Chips and dropped screws must not reach the rails and belt of our linear stage. Design the fixed cover above them, 800 a year. Heights are from the stage's underside, x from its centre line.

Two end plates stand 390 mm apart, each with a rebate 8 mm deep for the cover's end and a seat at z = 67.5. Each has M4 threads at x = ±40, in the middle of the rebate. The plates' tops are 107.5 mm wide.

The carriage runs beneath at up to 2 m/s. It is 69 mm high within x = ±21.5, slopes down to 63 mm at x = ±27, and stays there out to x = ±57.5, where its wings rise to 78 mm. Customers bolt flat tooling plates across those wings, so these sweep over the cover. Nothing touches it in use, and it comes off for greasing.

The cover has to thread a narrow space: carriage below, tooling plate at 78 mm above. One extruded 6063-T6 section does that over the whole length; it is sawn to 405.4 mm and drilled in a jig.

The crown tops out at z = 76, 2 mm under the tooling. At 2.5 mm thick it clears the carriage's ridge by 4.5 mm. The shoulders are lower, at z = 71, and 3.5 mm thick. The four button heads lie there and end at about 73 mm, well under any tooling plate. The step between crown and shoulders also stiffens the free span.

Skirts 2 mm thick hang down to z = 65, 2 mm over the carriage and 3.75 mm inside its wings, so falling chips land outside. The cover bears on the seats only and is 0.3 mm short at each end, so it drops in without force.

CAD program (OpenSCAD, mm):

```openscad
// Cover.

$fn = 96;
eps = 0.01;

CLEARANCE = 4.5;  // M4
BASE_L = 390;
FLUTE_STEP = 1.6;
TOP_Z = 76;
CROWN_X = 31;
CROWN_T = 2.5;
EAVE_Z = 71;
EAVE_X = 35.5;
EAVE_T = 3.5;
COVER_W = 107.5;
COVER_R = 5.4;
SKIRT_Z = 65;
SKIRT_T = 2;
SKIRT_TIP_R = 0.5;
UNDER_CROWN_X = 26.5;
UNDER_EAVE_X = 32;
BLEND_R = 4;
COVER_FLUTE_X = 17.5;
COVER_FLUTES = 5;
COVER_FLUTE_R = 2;
COVER_FLUTE_DEPTH = 0.1;
COVER_SCREW_X = 40;  // the screws' heads lie on the flat of the eaves
COVER_SINK = 0.6;
EAVE_ROOT_R = 1;
COVER_PLAY = 0.3;
COVER_SEAT_Z = EAVE_Z - EAVE_T;
REBATE = 8;
COVER_L = BASE_L + 2 * (REBATE - COVER_PLAY);
COVER_SCREW_Y = (BASE_L + REBATE) / 2;
SIDES = [1, -1];

function four(x, y) = [[x, y], [-x, y], [-x, -y], [x, -y]];

COVER_HOLES = four(COVER_SCREW_X, COVER_SCREW_Y);

function direction(a, b) =
    let (d = [b.x - a.x, b.y - a.y]) d / norm(d);

// The arc that rounds the corner c = [x, y, radius] between its neighbours a and b.
function arc(a, c, b) =
    let (
        u = direction(a, c),
        v = direction(c, b),
        r = c[2],
        turn = atan2(u.x * v.y - u.y * v.x, u * v),
        side = sign(turn),
        centre = [c.x, c.y] - u * r * tan(abs(turn) / 2) + side * r * [-u.y, u.x],
        start = atan2(u.y, u.x) - 90 * side,
        n = ceil($fn * abs(turn) / 360)
    )
    [for (i = [0:n]) centre + r * [cos(start + turn * i / n), sin(start + turn * i / n)]];

// A face through the corners [x, y, radius].
module outline(corners) {
    n = len(corners);
    polygon([for (i = [0:n - 1])
        each arc(corners[(i + n - 1) % n], corners[i], corners[(i + 1) % n])]);
}

// A face from the corners of its right half, listed from the underside round to the top.
module symmetric(half) {
    outline(concat(half, [for (i = [len(half) - 1:-1:0]) [-half[i].x, half[i].y, half[i][2]]]));
}

// A through hole with a conical lead-in, down from the origin.
module hole(d, depth, lead_in) {
    translate([0, 0, -depth - eps])
        cylinder(d = d, h = depth + 2 * eps);
    translate([0, 0, -lead_in])
        cylinder(r1 = d / 2, r2 = d / 2 + lead_in + eps, h = lead_in + eps);
}

module cover_section() {
    edge = COVER_W / 2;
    inside = COVER_W / 2 - SKIRT_T;
    difference() {
        symmetric([
            [UNDER_CROWN_X, TOP_Z - CROWN_T, BLEND_R],
            [UNDER_EAVE_X, COVER_SEAT_Z, BLEND_R],
            [inside, COVER_SEAT_Z, 1.5],
            [inside, SKIRT_Z, SKIRT_TIP_R],
            [edge, SKIRT_Z, SKIRT_TIP_R],
            [edge, EAVE_Z, COVER_R],
            [EAVE_X, EAVE_Z, EAVE_ROOT_R],
            [CROWN_X, TOP_Z, BLEND_R]
        ]);
        for (side = SIDES, k = [0:COVER_FLUTES - 1])
            translate([side * (COVER_FLUTE_X + k * FLUTE_STEP), TOP_Z + COVER_FLUTE_R - COVER_FLUTE_DEPTH])
                circle(COVER_FLUTE_R);
    }
}

module cover() {
    difference() {
        rotate([90, 0, 0])
            linear_extrude(height = COVER_L, center = true)
                cover_section();
        for (spot = COVER_HOLES)
            translate([spot.x, spot.y, EAVE_Z])
                hole(CLEARANCE, EAVE_T, COVER_SINK);
    }
}

cover();
```
